This link joins shoulder and elbow of a 165 kg robot; 1,500 a year, dusty hall. Datum: shoulder axis and mid-plane, y to the left, arm upright.

- Shoulder reducer: output face y 139, 270 across and 4 deep in the arm, 21 M12 on circles of 236 and 200. Peak 13.5 kN m.
- Elbow reducer, 1,075 higher: output face y 169, 250 across and 4 deep in the arm, 21 M12 on 220 and 168. Peak 11 kN m.
- Roller bearing 95 × 18 and seal 95 × 10 on the shoulder axis, y 294 to 322.
- Balancer eye, bore 30, width 22: pinned 130 behind the axis at y 205, pulling 39 kN. Its lock nut, 46 across flats, swings 53 to 68 from the pin.
- The column's buffers, radius 206, y 122, stop the arm at 78° forward and 62° back.
- Two elbow buffers ride on the arm: radius 218 about the elbow, y 126, at −70.5° and −102°.
- Two cable bundles climb the left side in clamps 96 wide and 46 high.

A hollow beam with a fork, bosses and a cable channel is a casting. Ductile iron takes the buffers' blows and the pin's pull better than grey iron. Two sand cores shape it: one makes the channel and the fork's slot, the other the hollow.

The foot is a fork because the balancer pulls between the reducer and the bearing. Its pin is held on both sides of the eye, so the 30 mm end sees 39 kN / (2 × 707 mm²) = 28 MPa. Windows in the left disc let a driver reach the reducer's screws in the right one.

The beam's front and rear walls alone, about 12 mm thick, 100 mm wide and 200 mm apart, carry the reducer's peak and the balancer's 39 kN × 0.13 m, 18.6 kN m together, at 78 MPa. The channel, about 105 mm wide, lies between them, where bending is least.

A lug above the foot meets the column's buffers, and one near the head carries the elbow's. The head has three pockets for the elbow reducer's screws.

CAD program (CadQuery, mm):

```python
"""Lower arm."""

import math
import cadquery as cq

X, Y, Z = cq.Vector(1, 0, 0), cq.Vector(0, 1, 0), cq.Vector(0, 0, 1)


def polar(r, angle):
    return r * math.cos(math.radians(angle)), r * math.sin(math.radians(angle))


def view(axis):
    """The plane in which outlines square to this axis are drawn: (x, y), (x, z) or (y, z)."""
    return cq.Plane.named("YZ" if abs(axis.x) > 0.9 else "XZ" if abs(axis.y) > 0.9 else "XY")


def ring(centre, axis, d, angles):
    return [centre + view(axis).toWorldCoords(polar(d / 2, a)) for a in angles]


LOWER_ARM = 1075
BUFFER = (56, 26, 32)


def arm_head(y):
    return cq.Vector(0, y, LOWER_ARM)


def crank(y):
    return cq.Vector(-CRANK, y, 0)


DRAFT = 1.5
STOCK = 3
PAD_CORNER = 11
END_PLAY = 0.3
TIGHT = 0.01
PITCH = {3: 0.5, 4: 0.7, 5: 0.8, 6: 1, 8: 1.25, 10: 1.5, 12: 1.75, 16: 2, 20: 2.5, 30: 2}
TAP_DRILL = {3: 2.5, 4: 3.3, 5: 4.2, 6: 5, 8: 6.8, 10: 8.5, 12: 10.2, 16: 14, 20: 17.5, 30: 28}
CLEARANCE = {3: 3.4, 4: 4.5, 5: 5.5, 6: 6.6, 8: 9, 10: 11, 12: 13.5, 16: 17.5, 20: 22}
CAP_HEAD = {3: (5.5, 2.5), 4: (7, 3), 5: (8.5, 4), 6: (10, 5), 8: (13, 6), 10: (16, 8), 12: (18, 10), 16: (24, 14), 20: (30, 17)}
EYE_BORE, EYE_INNER = 30, 22  # ISO 12240; inner: the ring's width
HOUSING_BORE = 95 - TIGHT  # NU1012
GAUGE_PIN, GAUGE_DEEP = 6, 8  # at an axis's zero, a mastering gauge's pins enter a reamed hole in each of its two links
OUTPUT_2, OUTPUT_3 = 270, 250
REGISTER = 4  # each output enters its link so far
BALANCER_Y = 205
STOP_LUG = (40, 140)
GAUGE_2 = cq.Vector(-89, 0, -127)
SUPPORT_AT = 294
SHEET = 2
ARM_PARTING, FOOT_FACE, FORK_LEFT, FORK_FACE, FOOT_R = 178, 135, 283, 322, 169
HEAD_FACE, HEAD_LEFT, HEAD_R, HEAD_FLOOR, ARM_WALL = 165, 275, 178, 200, 12
BEAM = [(0, -160, 162, -150, 152, 139, 319), (130, -142, 180, -118, 128, 139, 316), (260, -106, 184, -98, 116, 139, 258),
        (390, -102, 170, -98, 112, 139, 252), (520, -102, 156, -98, 110, 139, 252), (650, -102, 143, -98, 110, 139, 252),
        (780, -104, 136, -100, 112, 142, 252), (910, -122, 146, -114, 126, 154, 256), (1040, -160, 168, -150, 152, 164, 268)]
FORK_SLOT = [(215, -215, 20), (215, -45, 10), (160, -14, 30), (60, 135, 30), (-60, 150, 30), (-215, 205, 10), (-215, -215, 20)]
CHANNEL_HALF, CHANNEL_FLOOR, COVER_SEAT = 52, 198, 250
CHANNEL = [(CHANNEL_FLOOR, 100), (280, 100), (280, 140), (244, 255), (244, 322), (292, 322), (292, 965), (COVER_SEAT + 2, 965),
           (COVER_SEAT + 2, 858), (CHANNEL_FLOOR, 720)]  # (y, z)
CHANNEL_BACK = [(184, 60, 0), (330, 60, 0), (330, 930, 0), (228, 930, 0), (228, 838, 0), (184, 726, 0)]  # the walls behind channel and fork
FORK_BACK = [(-200, 40, 0), (140, 40, 0), (72, 141, 0), (72, 195, 0), (-200, 195, 0)]
CRANK = 130  # the balancer's pin behind axis 2
WINDOWS = [(-80, -4), (40, 116), (200, 237), (-106, -86)]
FOOT_ANGLES = {236: [c + 9.5 * k for c in (-42, 78) for k in range(-3, 4)], 200: [c + k for c in (-42, 78) for k in (-14, 14)]}
# each set of bolts: (m, length, grip, way, seats under the heads)
OUTPUT_BOLTS_2 = (12, 55, 37, -Y, [p for d, angles in FOOT_ANGLES.items() for p in ring(Y * 176, Y, d, angles)])
NUT_FLOOR, NUT_SWEEP = 171, (-200, -84, -125, 125)
SUNK_BOLTS_2 = (12, 40, 20, -Y, ring(Y * (NUT_FLOOR - 12), Y, 236, (209, 218.5, 228)))
POCKETS = (25, 145, 265)
HEAD_ANGLES = {220: [c + 14 * k for c in POCKETS for k in range(-2, 3)], 168: [c + 10 * k for c in POCKETS for k in (-1, 1)]}
OUTPUT_BOLTS_3 = (12, 50, 29, -Y, [p for d, angles in HEAD_ANGLES.items() for p in ring(arm_head(198), Y, d, angles)])
CORE_HOLES, PLUG_D = [cq.Vector(15, 141, z) for z in (350, 630)], 50
STOP_R_3, STOP_Y_3, STOP_FACES = 218, 126, (-70.5, -102)  # the buffers of axis 3 ride on a lug on the arm's right side
ARM_TAPS = [*((x, y, z) for x in (63, 82) for y, z in ((265, 241), (258, 265))), *((x, 252, z) for x in (-90, 90) for z in (466, 763)),
            *((x, 255, z) for x in (-62, 62) for z in (815, 840))]  # for the user's hose clips
COVER_BOLTS = (6, 12, SHEET, -Y, [cq.Vector(x, COVER_SEAT + SHEET, z) for x in (-64, 64) for z in (325, 470, 615, 760)])
STRAP_AT, STRAP_WIDE, STRAP_HALF = 885, 44, 82
STRAP_BOLTS = (6, 12, SHEET, -Y, [cq.Vector(x, COVER_SEAT + SHEET, STRAP_AT) for x in (-70, 70)])
EYE_ROOM = EYE_INNER + 2 * END_PLAY  # between the crank pin's shoulder and a faced boss of the arm's fork
CRANK_BORE = 40
CRANK_BOLTS = (5, 16, 6, -Z, ring(Z * 6, Z, 51, (0, 120, 240)))


def on(at, way=Z, x=None):
    """A place at a point, with its z along a direction."""
    return cq.Location(cq.Plane(cq.Vector(at), view(way).xDir if x is None else x, way))


def point(frame, *at):
    return cq.Vector((frame * cq.Location(cq.Vector(*at))).toTuple()[0])


def heading(frame, way):
    return point(frame, way) - point(frame, 0, 0, 0)


def outline(corners):
    """A polygon of (u, v, corner radius)."""
    face = cq.Face.makeFromWires(cq.Wire.makePolygon([cq.Vector(u, v, 0) for u, v, _ in corners], close=True))
    for u, v, r in corners:
        if r:
            corner = min(face.Vertices(), key=lambda p: (p.Center() - cq.Vector(u, v, 0)).Length)
            face = face.fillet2D(r, [corner])
    return face


def oblong(u0, u1, v0, v1, r):
    return outline([(u0, v0, r), (u1, v0, r), (u1, v1, r), (u0, v1, r)])


def disc(r, u=0, v=0):
    return cq.Face.makeFromWires(cq.Wire.makeCircle(r, cq.Vector(u, v, 0), Z))


def sector(inner, outer, first, last, r, u=0, v=0):
    """A piece of a ring between two angles, with round corners."""
    def spot(size, angle):
        x, y = polar(size, angle)
        return u + x, v + y

    far, near = (math.degrees(math.asin(r / size)) for size in (outer - r, inner + r))
    long, short = (math.sqrt(size ** 2 - r ** 2) for size in (outer - r, inner + r))
    line = cq.Workplane("XY").moveTo(*spot(short, first)).lineTo(*spot(long, first))
    for end in (spot(outer, first + far), spot(outer, last - far), spot(long, last)):
        line = line.tangentArcPoint(end, relative=False)
    line = line.lineTo(*spot(short, last))
    for end in (spot(inner, last - near), spot(inner, first + near), spot(short, first)):
        line = line.tangentArcPoint(end, relative=False)
    return cq.Face.makeFromWires(line.close().val())


def inset(shape, by, height):
    """The edge of a smooth outline of lines and arcs, drawn in by a distance and raised to a height."""
    edges = []
    for edge in shape.outerWire().Edges():
        probe = edge.positionAt(0.5) + edge.tangentAt(0.5).cross(Z) * 0.01
        inward = 1 if cq.Vertex.makeVertex(*probe.toTuple()).distance(shape) < 0.001 else -1
        start, middle, end = (edge.positionAt(t) + edge.tangentAt(t).cross(Z) * (inward * by) + Z * height for t in (0, 0.5, 1))
        if edge.geomType() == "LINE":
            edges.append(cq.Edge.makeLine(start, end))
        else:
            edges.append(cq.Edge.makeThreePointArc(start, middle, end))
    return cq.Wire.assembleEdges(edges)


def block(shape, axis, start, end, edge=0, draft=DRAFT):
    """An outline drawn out along an axis, narrowing by the draft, with its far edge rounded."""
    height = abs(end - start)
    if draft and len(shape.Edges()) > 1:
        narrowing = height * math.tan(math.radians(draft))
        solid = cq.Solid.makeLoft([inset(shape, 0, 0), inset(shape, narrowing, height)], True)
    else:
        solid = cq.Solid.extrudeLinear(shape, Z * height, draft)
    made = cq.Workplane(obj=solid)
    if edge:
        made = made.faces(">Z").edges().fillet(edge)
    solid = made.val()
    if view(axis).zDir.dot(axis) * (end - start) < 0:
        solid = solid.mirror("XY")
    return solid.moved(cq.Location(axis * start) * cq.Location(view(axis)))


def spun(profile, place):
    """A closed profile of (r, z) revolved about z."""
    return cq.Workplane("XZ").polyline(profile).close().revolve(360, (0, 0, 0), (0, 1, 0)).val().moved(place)


def drilled(points, way, d, depth, tap=0, thread=0):
    """Tools for drilled holes, wider down to the end of the thread if they are tapped."""
    r = d / 2
    line = [(tap / 2, -0.5), (tap / 2, thread), (r, thread)] if tap else [(r, -0.5)]
    return [spun([(0, -0.5), *line, (r, depth), (0, depth + 0.6 * r)], on(p, way)) for p in points]


def tapped(points, way, m, thread):
    return drilled(points, way, TAP_DRILL[m], math.ceil(thread + 2 * PITCH[m]), m, thread)


def gauge_hole(at, way):
    return drilled([at], way, GAUGE_PIN, GAUGE_DEEP)


def passing(bolts, above=0):
    """The clearance holes for a set of screws, begun so far above their seats."""
    m, length, grip, way, seats = bolts
    return drilled([p - way * above for p in seats], way, CLEARANCE[m], above + grip + STOCK + REGISTER)


def holding(bolts):
    """The blind tapped holes for a set of screws."""
    m, length, grip, way, seats = bolts
    return tapped([p + way * grip for p in seats], way, m, math.ceil(length - grip + 2 * PITCH[m]))


def moved(bolts, place):
    m, length, grip, way, seats = bolts
    return m, length, grip, heading(place, way), [point(place, p) for p in seats]


def spot_faces(bolts, d=None):
    m, length, grip, way, seats = bolts
    return [(p, -way, d or CAP_HEAD[m][0] + 2) for p in seats]


def take(body, tools):
    """Takes a set of tools out of a body."""
    return cq.Workplane(obj=body.val().cut(*tools).clean())


def machine(body, cuts, reach=400):
    """Takes all that stands above each seat and pad out of a body."""
    tools = {}
    for cut in cuts:
        at, up, *size = cut
        if len(size) == 2:
            u, v = size
            shape = block(oblong(-u / 2, u / 2, -v / 2, v / 2, PAD_CORNER), Z, 0, reach, draft=0)
        else:
            shape = cq.Solid.makeCylinder(size[0] / 2, reach)
        tools.setdefault(tuple(size), []).append(shape.moved(on(at, up)))
    for alike in tools.values():
        body = take(body, alike)
    return body


def lead_in(body, mouths):
    """Chamfers the mouths of bores, each given as a seat."""
    return take(body, [spun([(0, -2), (d / 2 - 1, -2), (d / 2 + 1.5, 0.5), (0, 0.5)], on(at, up)) for at, up, d in mouths])


def clamp_bolt(place):
    return moved((6, 50, 40, -Z, [Z * 40]), place)


def buffer_place(face, up, along, pull):
    """The foot of a buffer whose face lies at a point; it leans with the draft of its cast boss."""
    return on(face - up * BUFFER[2], up + pull * math.tan(math.radians(DRAFT)), along)


def round_stop(centre, r, angle, side, pull):
    """The foot of a buffer whose face lies at an angle about a crosswise axis, and looks anticlockwise (1) or clockwise (-1)."""
    out = view(Y).toWorldCoords(polar(1, angle))
    return buffer_place(centre + out * r, out.cross(Y) * side, out, pull)


def boss_outline(axis, level, corners):
    """The outline at the root of a buffer's boss; each corner is (the buffer's place, along it, above its foot)."""
    points = [(point(place, u, 0, w), heading(place, Y)) for place, u, w in corners]
    flat = [view(axis).toLocalCoords(p + slope * ((level - p.dot(axis)) / slope.dot(axis))) for p, slope in points]
    return outline([(p.x, p.y, 6) for p in flat])


def buffer_holes(places):
    return [hole for place in places for hole in holding(moved(BUFFER_BOLT, place))]


def flowing(rows, count):
    """Rows at even steps, on curves through the given ones that never overshoot them."""
    rates = [[(q - p) / (b[0] - a[0]) for p, q in zip(a, b)] for a, b in zip(rows, rows[1:])]
    slopes = [rates[0], *([2 * p * q / (p + q) if p * q > 0 else 0 for p, q in zip(a, b)] for a, b in zip(rates, rates[1:])), rates[-1]]
    for i in range(count):
        s = rows[0][0] + (rows[-1][0] - rows[0][0]) * i / (count - 1)
        k = max(j for j in range(len(rows) - 1) if rows[j][0] <= s)
        h = rows[k + 1][0] - rows[k][0]
        t = (s - rows[k][0]) / h
        yield [(1 + 2 * t) * (1 - t) ** 2 * a + t * (1 - t) ** 2 * h * p + t * t * (3 - 2 * t) * b + t * t * (t - 1) * h * q
               for a, b, p, q in zip(rows[k], rows[k + 1], slopes[k], slopes[k + 1])]


BUFFER_BOLT = (8, 20, 6, -Z, [Z * 6])
ARM_CLAMPS = [on((0, y, z), Y, Z) for y, z in ((CHANNEL_FLOOR, 400), (CHANNEL_FLOOR, 640), (COVER_SEAT, STRAP_AT))]
CRANK_PLACE = on(crank(FORK_FACE), Y)
BUFFERS_3 = [round_stop(arm_head(STOP_Y_3), STOP_R_3, angle, side, -Y) for angle, side in zip(STOP_FACES, (1, -1))]
# machined faces: round seats (at, up, d) and oblong pads (at, up, u, v)
ARM_CUTS = [
    (Y * FOOT_FACE, -Y, 350), (Y * (FOOT_FACE + REGISTER), -Y, OUTPUT_2),
    (arm_head(HEAD_FACE), -Y, 364), (arm_head(HEAD_FACE + REGISTER), -Y, OUTPUT_3),
    *((p, -Y, 60) for p in CORE_HOLES), *((p + Y * 14, -Y, PLUG_D) for p in CORE_HOLES),
    (Y * FORK_FACE, Y, 350), (Y * SUPPORT_AT, Y, HOUSING_BORE),
    (cq.Vector(0, COVER_SEAT, 541), Y, 168, 486), (cq.Vector(0, COVER_SEAT, STRAP_AT), Y, 2 * STRAP_HALF + 10, STRAP_WIDE + 10),
    *spot_faces(OUTPUT_BOLTS_3), *spot_faces(OUTPUT_BOLTS_2, 19), *spot_faces(SUNK_BOLTS_2, 19), (crank(BALANCER_Y - EYE_ROOM / 2), Y, CRANK_BORE - 1),
]
ARM_MOUTHS = [(Y * FOOT_FACE, -Y, OUTPUT_2), (arm_head(HEAD_FACE), -Y, OUTPUT_3), (Y * FORK_FACE, Y, HOUSING_BORE)]
ARM_DRAINS = drilled([(0, CHANNEL_FLOOR, z) for z in (450, 705)], -Y, 18, 62)
CRANK_HOLE = [hole for d, depth in ((EYE_BORE, 193), (CRANK_BORE, 109)) for hole in drilled([crank(FORK_FACE + STOCK)], -Y, d, depth)]
ARM_HOLES = (
    ARM_DRAINS + passing(OUTPUT_BOLTS_2, 2) + passing(SUNK_BOLTS_2, 19) + passing(OUTPUT_BOLTS_3, 2) + CRANK_HOLE + holding(moved(CRANK_BOLTS, CRANK_PLACE))
    + holding(COVER_BOLTS) + holding(STRAP_BOLTS) + [hole for place in ARM_CLAMPS for hole in holding(clamp_bolt(place))]
    + tapped(ring(arm_head(HEAD_LEFT), Y, 316, range(-45, 226, 15)), -Y, 12, 20) + tapped(ARM_TAPS, -Y, 6, 8) + buffer_holes(BUFFERS_3)
    + gauge_hole(GAUGE_2 + Y * FORK_FACE, -Y) + gauge_hole(arm_head(ARM_PARTING + 8) - X * HEAD_R, X)
)


def beam_section(z, rear, front, left_rear, left_front, right, left, wall=0):
    lean = (ARM_PARTING - right) * math.tan(math.radians(3))
    low = min(22, 0.7 * (ARM_PARTING - right - wall)) - wall / 2
    corners = [(rear + wall, ARM_PARTING, 0), (rear + lean + wall, right + wall, low), (front - lean - wall, right + wall, low),
               (front - wall, ARM_PARTING, 0), (left_front - wall, left - wall, 26 - wall), (left_rear + wall, left - wall, 16 - wall)]
    return outline(corners).moved(cq.Location(Z * z)).outerWire()


def arm_pattern():
    lug = boss_outline(Y, 156, [(BUFFERS_3[k], u, 0) for k, u in ((0, -31), (0, 31), (1, 31), (1, -31))])
    made = (
        cq.Workplane(obj=cq.Solid.makeLoft([beam_section(*row) for row in flowing(BEAM, 25)]))
        .union(block(disc(FOOT_R), Y, ARM_PARTING, FOOT_FACE - STOCK))
        .union(block(disc(FOOT_R), Y, ARM_PARTING, FORK_FACE + STOCK, 7))
        .union(block(disc(HEAD_R, 0, LOWER_ARM), Y, ARM_PARTING, HEAD_FACE - STOCK))
        .union(block(disc(HEAD_R, 0, LOWER_ARM), Y, ARM_PARTING, HEAD_LEFT, 7))
        .union(block(sector(181, 230, *STOP_LUG, 4), Y, ARM_PARTING, 112))
        .union(block(lug, Y, 156, 112, 1))
        .union(block(outline([(151, 178, 6), (200, 219, 6), (174, 250, 6), (119, 204, 6)]), Y, ARM_PARTING, 22, 2, draft=1.1))
    )
    made = take(made, [block(sector(66, 138, a - 48, a + 48, 16, 0, LOWER_ARM), Y, HEAD_LEFT + 1, HEAD_FLOOR, 4, draft=2) for a in POCKETS])
    made = (
        made.cut(block(disc(54, 0, LOWER_ARM), Y, HEAD_LEFT + 1, HEAD_LEFT - 20, 6, draft=5))
        .cut(block(disc(52, 0, LOWER_ARM), Y, HEAD_FACE - STOCK, HEAD_LEFT - 34, 8))
    )
    made = take(made, [block(sector(81, 137, *angles, 9), Y, FORK_FACE + 4, FORK_LEFT) for angles in WINDOWS])
    return made.cut(block(disc(44), Y, FORK_FACE + 4, SUPPORT_AT - 4, 3, draft=2))


def arm_cores():
    cable_way = (
        cq.Workplane(obj=block(oblong(-CHANNEL_HALF - 1, CHANNEL_HALF + 1, 90, 964, 6), Y, CHANNEL_FLOOR - 2, 290, draft=1.1))
        .intersect(block(outline([(y, z + (y == 292) * 3, 0) for y, z in CHANNEL]), X, -60, 60, draft=0))
        .union(block(outline(FORK_SLOT), Y, ARM_PARTING, FORK_LEFT))
        .union(block(oblong(*NUT_SWEEP, 30), Y, ARM_PARTING + 1, NUT_FLOOR, 4, draft=5))
        .cut(block(disc(31, -CRANK, 0), Y, NUT_FLOOR - 1, BALANCER_Y - 14, draft=8))
        .cut(block(disc(18, -CRANK, 0), Y, BALANCER_Y - 15, BALANCER_Y - 9))
        .cut(block(disc(35, -CRANK, 0), Y, FORK_LEFT + 1, BALANCER_Y + 14, draft=4))
    )
    hollow = (
        cq.Workplane(obj=cq.Solid.makeLoft([beam_section(*row, wall=ARM_WALL) for row in flowing(BEAM, 25) if 60 < row[0] < 920]))
        .cut(block(outline(CHANNEL_BACK), X, -160, 72, draft=0))
        .cut(block(outline(FORK_BACK), Y, 130, 330, draft=0))
        .cut(block(disc(FOOT_R - 20), Y, FORK_LEFT - ARM_WALL, 330, draft=0))
    )
    for p in CORE_HOLES:
        hollow = hollow.union(block(disc(PLUG_D / 2 - 2, p.x, p.z), Y, 160, 105))
    return [cable_way, hollow]


made = arm_pattern()
for core in arm_cores():
    made = made.cut(core)
made = machine(made, ARM_CUTS)
made = lead_in(made, ARM_MOUTHS)
result = take(made, ARM_HOLES)
```
